Each 400 V coil is wound from copper foil, and its inner end needs a conductor to the bushing link. Measure outward from the coil's axis and upward from its top face.

The foil is 400 mm wide, from 10 to 410 mm below the top, round a 228 mm bore. Inside it, the core's insulation has a flat face 103.2 mm out. Above the coil, the end ring has a slot 70 mm wide, from 90 to 150 mm out. A beam then leaves a notch 130 mm wide, from 20 to 48 mm up. The foil's other lead uses the same notch: its top is 30 mm up, and it rises 206 mm out. An earthed clamp reaches 169 mm out.

The link offers a vertical face 50 mm wide, 188 mm out, from 110 to 160 mm up. The lead carries 909 A continuously in hot oil. Make 600 a year.

Flat copper bar, 50 x 8 mm, carries the current at 909 / 400 = 2.3 A/mm2 and needs only two bends. The thickness comes from the coil's bore: 25 mm off the middle, a 228 mm circle stands 111.2 mm out, and the insulation takes the first 103.2. That leaves 8 mm.

The straight leg runs down the foil's full 400 mm width. The foil is cold welded to it, so current enters over the whole width and does not crowd at one edge.

The bar then turns outward between 38 and 46 mm above the coil. There it passes 8 mm over the other lead and 2 mm under the top of the notch. It turns up again 188 mm out, which leaves 19 mm to the earthed clamp and 10 mm to the other lead. Its last 50 mm lap the link for brazing. The bends' inside radius is 10 mm, more than the bar's thickness.

CAD program (build123d, mm):

```python
"""Phase lead. The foil starts on it."""

import math
from build123d import *

def about(size, middle=0):
    return middle - size / 2, middle + size / 2


BASE_FLANGE = 65
LV_WINDING = {"turns": 20, "wire": (400, 0.9), "cover": "film", "amps": 909, "volts": 231}
TANK_FLOOR = BASE_FLANGE
TANK_FLOOR_T = 6
TANK_IN = TANK_FLOOR + TANK_FLOOR_T
CORE_STEPS = (210, 64), (190, 110), (160, 150), (120, 184), (70, 204)  # width of the sheets, stack
CORE_WINDOW = 460
CORE_FOOT = 20
YOKE = CORE_STEPS[0][0]
CORE_Z = TANK_IN + CORE_FOOT + YOKE + CORE_WINDOW / 2
END_RING = 20
COIL = CORE_WINDOW - 2 * END_RING
LV_COIL = (228, 270)
LEAD = 50
LEAD_T = 8
LINK_Y = -180
START_Y = LEAD_T - math.sqrt(LV_COIL[0] ** 2 - LEAD ** 2) / 2  # inner face of the bar in the foil's first turn
LEAD_TOP = CORE_Z + 370


def push(sketch, axis, span, mode=Mode.ADD, at=Location()):
    """Extrudes a sketch over a span."""
    plane = {"X": Plane.YZ.offset(min(span)), "Y": Plane.XZ.offset(-max(span)), "Z": Plane.XY.offset(min(span))}[axis]
    plane = Plane(at * plane.location)
    extrude(plane * sketch, amount=abs(span[1] - span[0]), dir=plane.z_dir, mode=mode)


def bent(points, t, axis, span, radius=None, at=Location()):
    """A bent strip. One face follows the points; the metal lies to their left, or to their right if t is negative. Inside radius: one thickness."""
    points, radius = [Vector(p) for p in points], radius or abs(t)
    ways = [(b - a).normalized() for a, b in zip(points, points[1:])]
    lefts = [Vector(-way.Y, way.X) for way in ways]
    edges = [Edge.make_line(points[k], points[k] + lefts[k] * t) for k in (0, -1)]
    for off in (0, t):
        last = points[0] + lefts[0] * off
        for corner, a, b in zip(points[1:], lefts, lefts[1:]):
            reach = max(t, 0) + radius if a.cross(b).Z > 0 else min(t, 0) - radius
            centre = corner + (a + b) * (reach / (1 + a.dot(b)))
            arc = [centre + left * (off - reach) for left in (a, (a + b).normalized(), b)]
            edges += [Edge.make_line(last, arc[0]), Edge.make_three_point_arc(*arc)]
            last = arc[2]
        edges.append(Edge.make_line(last, points[-1] + lefts[-1] * off))
    push(Face(Wire(edges)), axis, span, at=at)


start = START_Y
over = END_RING + 26
y = LINK_Y - LEAD_T

with BuildPart() as p:
    bent([(start, -(COIL + LV_WINDING["wire"][0]) / 2), (start, over), (y, over), (y, LEAD_TOP - CORE_Z - COIL / 2)], LEAD_T, "X", about(LEAD), 10)

result = p.part
```
